Each stator slot of a motor needs a closure that keeps the wires in and away from the iron at the slot's mouth. Eighteen slots a motor make 54,000 a year.

Radii are from the motor's axis. The slot's ledge is at 32, with a 2.5 wide mouth in its middle. An insulating liner covers the slot's floor and sides but not the ledge. Between the liner's inner faces the slot is 4.99 wide at radius 32 and widens outward by 10° on each side. The stack is 119 long and the liner stands out 3 at each end. The closure is pushed in lengthways behind the coil, which then presses on it. From wire to iron we want at least 3 mm along any surface. The winding trips at 150 °C, and resin sets everything afterwards.

A flat strip would leave the wires a short path round its edges to the iron. I make it a cap instead: a back across the ledge and two legs that lap 4 mm inside the liner, so the path between the two is 4 mm long.

PPSU stands 180 °C, above the trip. The section is the same all along, so pieces are sawn from a preformed profile at 125 mm, as long as the liner.

The wall is 0.5, to leave the slot to the copper. The back is 4.83 wide and the legs splay by 10°, parallel to the liner, with 0.08 of play on each side so that it slides. The corners are rounded by 0.8 outside and 0.3 inside, which spares the enamel.

The model, in CadQuery:

```python
"""Slot wedge. Its origin is at one end, mid-width on the back's outer face, at radius 32; X points away from the motor's axis, Z along the slot."""

import math
import cadquery as cq

SHEET = 0.35
SHEETS = 340
STACK_L = round(SHEET * SHEETS)
SLOTS = 18
TOOTH_W = 5.2
SLOT_TOP = 32
LINER_T, LINER_OUT, LINER_PLAY, WEDGE_LEG, WEDGE_R = 0.5, 3, 0.08, 4, 0.8  # the wedge is a cap whose legs lap inside the liner's


def lean(depth, angle):
    return depth * math.tan(math.radians(angle))


SLOT_LEAN = 180 / SLOTS


def slot_half(radius, inset=0.0):
    """Half the width of a slot between its parallel-sided teeth."""
    return lean(radius, SLOT_LEAN) - (TOOTH_W / 2 + inset) / math.cos(math.radians(SLOT_LEAN))


def mirrored(points):
    return points + [(x, -y) for x, y in reversed(points)]


LINER_L, WEDGE_INSET = STACK_L + 2 * LINER_OUT, 2 * LINER_T + LINER_PLAY  # the wedge slides in the liner

leg = SLOT_TOP + WEDGE_LEG
outer = mirrored([(WEDGE_LEG, slot_half(leg, WEDGE_INSET - LINER_T)), (0, slot_half(SLOT_TOP, WEDGE_INSET - LINER_T))])
inner = mirrored([(WEDGE_LEG, slot_half(leg, WEDGE_INSET)), (LINER_T, slot_half(SLOT_TOP + LINER_T, WEDGE_INSET))])
hollow = cq.Workplane("XY").polyline(inner).close().extrude(LINER_L).edges("|Z and <X").fillet(WEDGE_R - LINER_T)
wedge = cq.Workplane("XY").polyline(outer).close().extrude(LINER_L).edges("|Z and <X").fillet(WEDGE_R).cut(hollow)

result = wedge
```
